Ten a year: the base plate of a two-jaw gripper, which carries its servo and pivots. Put the datum midway between the two gear axes, x forward and y to the left.

- Servo below, its axis at (0, 14). Its 20 mm horn dips 0.4 mm into the plate's upper side. M3 ear screws at x ±5, y −20.85 and 28.65, through spacers 6 mm in diameter and 9.5 mm long, whose 4.3 mm spigots centre the ears' 4.4 mm holes.
- Pivot posts on top, 8 mm in diameter, on M3 screws at (0, −14) and (21, ±5.5).
- Wrist angle on top, M3 at (−25, ±6). Its inside bend ends at x −32.

The gears mesh at 28 mm with only 0.4 mm of backlash. If one jaw jams at servo stall, a front post takes 120 N, 5 mm above the plate. The top face lies 12.5 mm above the ears' upper faces. The gripper works outdoors and should be light.

The gears' mesh depends on how well the holes are placed, so everything sits on one flat plate. Cast acrylic, 3 mm thick, cuts cleanly by laser, weighs about 8 g and needs no coating. It is brittle, and a hard knock can crack it.

The jammed-jaw load acts 6.5 mm above the middle of the plate's thickness and bends it with 120 x 6.5 = 780 N mm. Across the two front posts about 26 mm of width is left between the holes, which gives roughly 20 MPa, nearly a third of acrylic's strength.

The servo's and posts' holes are 3.1 mm, drilled in a jig, because their screws set the gears' distance. The wrist's holes locate nothing and are 3.4 mm. A 21 mm hole clears the horn.

The outline follows the holes, with 5 mm from the ear screws' centres to the side edges and 5.5 mm from the front posts to the front. The rear edge stops 0.5 mm short of the wrist angle's bend. All corners are rounded, since sharp ones start cracks.

CAD program (OpenSCAD, mm):

```openscad
// Gripper plate. The brief's datum lies at x 83, y 0 here, and the underside on z = 0.

$fn = 96;

// The corners of a rectangle dx by dy round (x, y).
function grid(dx, dy, x = 0, y = 0) =
    [for (i = [-1, 1], j = [-1, 1]) [x + i * dx / 2, y + j * dy / 2]];

CLEAR_M3 = 3.4;
SNUG_M3 = 3.1;  // where a screw locates its piece
SERVO_L = 40.4;
SERVO_AXIS = 10.1;
EAR_HOLES = grid(49.5, 10, x = SERVO_AXIS - SERVO_L / 2);
HORN_D = 20;
ARM_T = 2;
WRIST_X = 47;
PALM_T = 3;
PALM_HOLES = [[58, -6], [58, 6]];
GEAR_X = 83;
GEAR_MODULE = 2;
GEAR_TEETH = 14;
GEAR_Y = GEAR_MODULE * GEAR_TEETH / 2;
LINK_OFFSET = [21, -8.5];
POST_HOLES = [
    [GEAR_X, -GEAR_Y],
    for (s = [1, -1]) [GEAR_X + LINK_OFFSET[0], s * (GEAR_Y + LINK_OFFSET[1])]
];
GRIP_EAR_HOLES = [for (p = EAR_HOLES) [GEAR_X - p[1], GEAR_Y + p[0]]];

// Round holes, to be cut from a profile.
module holes(points, d) {
    for (p = points) translate(p) circle(d = d);
}

// Unit vector from a to b, in the plane.
function direction(a, b) =
    let (v = [b[0] - a[0], b[1] - a[1]]) v / norm(v);

// A convex polygon, counterclockwise; the third number rounds that corner.
module outline(points) {
    n = len(points);
    steps = $fn / 4;
    polygon([
        for (i = [0 : n - 1])
            let (
                p = points[i],
                r = p[2],
                u = direction(p, points[(i + n - 1) % n]),
                v = direction(p, points[(i + 1) % n]),
                centre = [p[0], p[1]] + r * (u + v) / abs(cross(u, v)),
                start = atan2(u[0], -u[1]),
                turn = 180 - acos(u * v)
            )
            for (k = [0 : steps])
                let (a = start + turn * k / steps)
                centre + r * [cos(a), sin(a)]
    ]);
}

back = WRIST_X + 2 * ARM_T + 0.5;
front = POST_HOLES[1][0] + 5.5;
left = GRIP_EAR_HOLES[3][1] + 5;
right = GRIP_EAR_HOLES[0][1] - 5;

linear_extrude(PALM_T)
    difference() {
        outline([
            [back, -13, 2], [GEAR_X - 10, right, 4], [GEAR_X + 10, right, 4], [front, -9, 5],
            [front, 9, 5], [GEAR_X + 10, left, 4], [GEAR_X - 12, left, 4], [back, 13, 2]
        ]);
        holes([[GEAR_X, GEAR_Y]], HORN_D + 1);
        holes(PALM_HOLES, CLEAR_M3);
        holes(concat(GRIP_EAR_HOLES, POST_HOLES), SNUG_M3);
    }
```
